Side cover of a pipe robot's end link, which also joins that link to its hinge. Datum: hinge axis and link mid-plane.

- Link core: side face 12 mm off the mid-plane, 36 mm high, 28 to 78 mm from the hinge axis. A gasket needs a 1 mm gap.
- Core threads M2.5 at 33 and 73 mm, 13 mm up and down, each with a 4 mm sleeve standing 3 mm proud.
- Hinge hub: 38 mm diameter. M3 threads at ±35° to the link, 17.5 mm off the mid-plane; a 2.5 mm pin between them at 15.5 mm, 2.3 mm proud; a 4 mm wire hole at 21 mm, and in it a soft 4.15 mm sleeve, 16.7 mm proud, which must run on into the cover to keep water off the wires.
- Wires must get from the link to that hole.
- Room: up to 28 mm off the mid-plane, and no higher than the hub. The next link's cover, as high as the hub, starts 22 mm from the hinge axis (25 mm at its corners) and folds to 73° from this link.
- Worst load: when the hinge springs shut, a 35 Nm moment prises the cover off the hub toward the mid-plane side.
- Splashing water; 20 a year.

The prising moment decides the hub end. The cover ends 25 mm off the mid-plane, so the screws at 17.5 mm have a 7.5 mm lever about its outer edge: 35 / (2 × 0.0075 × cos35°) = 2.8 kN each. The seats are 4 mm thick, with 6 mm counterbores for M3 cap heads, and the screws are class 12.9. The arm stays solid there, apart from the 4 mm wire passage drilled along it and the pin's socket.

Milling from 6061 gives cover and arm in one piece, with no joint in the load path. Over the link it is hollowed to walls of about 1.5 mm, leaving four corner blocks for the M2.5 screws.

Sockets 2 mm deep take the sleeves. These set the 1 mm gasket gap and carry the link's load from metal to metal, so the gasket only seals. The hub end is cut to a 19 mm radius and seats on the hub. Long bevels of 6 mm run along the outer edges.

The model, in CadQuery:

```python
"""Arm cover. The side cover that reaches on to the spring hub and leads the wires to it."""

import math
import cadquery as cq


def cos(degrees):
    return math.cos(math.radians(degrees))


def sin(degrees):
    return math.sin(math.radians(degrees))


CLEAR = {2: 2.2, 2.5: 2.7, 3: 3.2}
HEAD_SEAT = {2: 4.2, 2.5: 4.8, 3: 6}
SLIP = 0.02
WALL = 1.5
BEVEL_BLEND = 3  # rounds both edges of a link's long bevels
GASKET_GAP = 1
BUSH = (4, 2.7, 4)  # outside, bore and length of a short steel sleeve round an M2.5 screw
COVER_BUSH = (*BUSH[:2], 5)  # a longer one locates a cover and sets its gasket's gap
BUSH_SEAT, BUSH_DEEP = BUSH[0] + 2 * SLIP, (COVER_BUSH[2] - GASKET_GAP) / 2
HUB_D = 38
HUB_R = HUB_D / 2
SEAL_GAP = 5.5
OUTER_SEAM = -2.5
SADDLE_ANGLE = 35
SADDLE_SEAT = 23
ARM_SCREW = 3
HEAVY_SADDLE = (3.4, HEAD_SEAT[ARM_SCREW], 7, 3.4)
DOWEL_AT = 7.5
PIN_SOCKET = 2.55
WIRE_PORT = 4
WIRE_PORT_Z = 21
ARM_SADDLE_Z = 17.5
COVER_GRIP = 4.5
COVER_ROUND = 3
ROLL_FROM, ROLL_TO, ROLL_HALF = -78, -28, 18
CORE_HALF, ROLL_SIDE, ROLL_BEVEL, ARM_HORN, ARM_BEVEL_TO = 12, 25, 6, -10, -37
ROLL_SCREWS = [(x, y) for x in (ROLL_FROM + 5, ROLL_TO - 5) for y in (-13, 13)]
BLOCK_LONG, COVER_BLOCK, BLOCK_CORNER = 8.4, 9.2, 2.1
ROLL_LEDGE = 18.5

BEVEL_AXIS, BLEND_RUN = 1, BEVEL_BLEND * math.tan(math.radians(45 / 2))


def bevel_section(plane, size):
    """What a blended bevel takes away, about the axis of the cone in which it runs out; y = 0 is the link's side."""
    top, low, slope = BEVEL_AXIS + size, -size, BLEND_RUN * cos(45)
    along, across = BEVEL_BLEND * sin(22.5), BEVEL_BLEND * (1 - cos(22.5))
    return (
        cq.Workplane(plane)
        .moveTo(top + BLEND_RUN, 0)
        .threePointArc((top + BLEND_RUN - along, -across), (top - slope, -slope))
        .lineTo(BEVEL_AXIS + slope, low + slope)
        .threePointArc((BEVEL_AXIS + across, low - BLEND_RUN + along), (BEVEL_AXIS, low - BLEND_RUN))
        .lineTo(0, low - BLEND_RUN)
        .lineTo(0, 1)
        .lineTo(top + BLEND_RUN, 1)
        .close()
    )


def window(x0, x1, half, z0, z1):
    return (
        cq.Workplane("XY", origin=((x0 + x1) / 2, 0, z0))
        .rect(x1 - x0, 2 * half)
        .extrude(z1 - z0)
    )


ROLL_FACE = CORE_HALF + GASKET_GAP

cover = window(ROLL_FROM, ARM_HORN, ROLL_HALF, -ROLL_SIDE, -ROLL_FACE).cut(
    cq.Workplane("XY", origin=(0, 0, -ROLL_SIDE - 1)).circle(HUB_R).extrude(ROLL_SIDE)
)
cover = cover.faces("<Z").edges("<X").fillet(COVER_ROUND)

# The two long 45 degree bevels; they run out in cones towards the hub
bevel_end = cq.Plane(
    origin=(ARM_BEVEL_TO, -ROLL_HALF - BEVEL_AXIS, -ROLL_SIDE), xDir=(0, 1, 0), normal=(-1, 0, 0)
)
bevel = (
    bevel_section(bevel_end, ROLL_BEVEL)
    .extrude(ARM_BEVEL_TO - ROLL_FROM + 10)
    .union(bevel_section(bevel_end, ROLL_BEVEL).revolve(90, (0, 0), (0, 1)))
)
cover = cover.cut(bevel).cut(bevel.mirror("XZ"))

# A room between the four corner blocks that take the cover screws
cover_room = (
    window(ROLL_FROM + WALL, ROLL_TO - WALL, COVER_BLOCK, -ROLL_LEDGE, -ROLL_FACE)
    .union(window(ROLL_FROM + BLOCK_LONG, ROLL_TO - BLOCK_LONG, ROLL_HALF - WALL, -ROLL_LEDGE, -ROLL_FACE))
    .edges("|Z")
    .fillet(BLOCK_CORNER)
)
low_room = (
    window(ROLL_FROM + WALL, ROLL_TO - WALL, COVER_BLOCK, WALL - ROLL_SIDE, -ROLL_LEDGE)
    .edges("|Z")
    .fillet(BLOCK_CORNER)
)
cover = cover.cut(cover_room).cut(low_room)

# Cover screws: clearance, head seat and bush seat
screw_face = cq.Workplane("XY", origin=(0, 0, -ROLL_FACE))
head_face = cq.Workplane("XY", origin=(0, 0, -ROLL_FACE - COVER_GRIP))
cover = (
    cover.cut(screw_face.pushPoints(ROLL_SCREWS).circle(CLEAR[2.5] / 2).extrude(-COVER_GRIP))
    .cut(head_face.pushPoints(ROLL_SCREWS).circle(HEAD_SEAT[2.5] / 2).extrude(-10))
    .cut(screw_face.pushPoints(ROLL_SCREWS).circle(BUSH_SEAT / 2).extrude(-BUSH_DEEP))
)

# Saddle screws, radial to the hub
hole, counterbore, mouth, mouth_at = HEAVY_SADDLE
for way in (1, -1):
    out = cq.Vector(-cos(SADDLE_ANGLE), way * sin(SADDLE_ANGLE), 0)
    level = cq.Vector(0, 0, -ARM_SADDLE_Z)
    seat = cq.Workplane(cq.Plane(origin=out * SADDLE_SEAT + level, xDir=(0, 0, 1), normal=out))
    cover = (
        cover.cut(seat.circle(hole / 2).extrude(-(SADDLE_SEAT - HUB_R + 1)))
        .cut(seat.circle(counterbore / 2).extrude(mouth_at))
        .cut(seat.workplane(offset=mouth_at).circle(mouth / 2).extrude(14))
    )

# Wire port and dowel socket
wire_port = (
    cq.Workplane("YZ", origin=(ARM_HORN, 0, -WIRE_PORT_Z))
    .circle(WIRE_PORT / 2)
    .extrude(-(ARM_HORN - ROLL_TO + WALL + 1))
)
dowel_z = OUTER_SEAM - SEAL_GAP - DOWEL_AT
pin_socket = cq.Workplane("YZ", origin=(-HUB_R + 1, 0, dowel_z)).circle(PIN_SOCKET / 2).extrude(-4)
cover = cover.cut(wire_port).cut(pin_socket)

result = cover
```
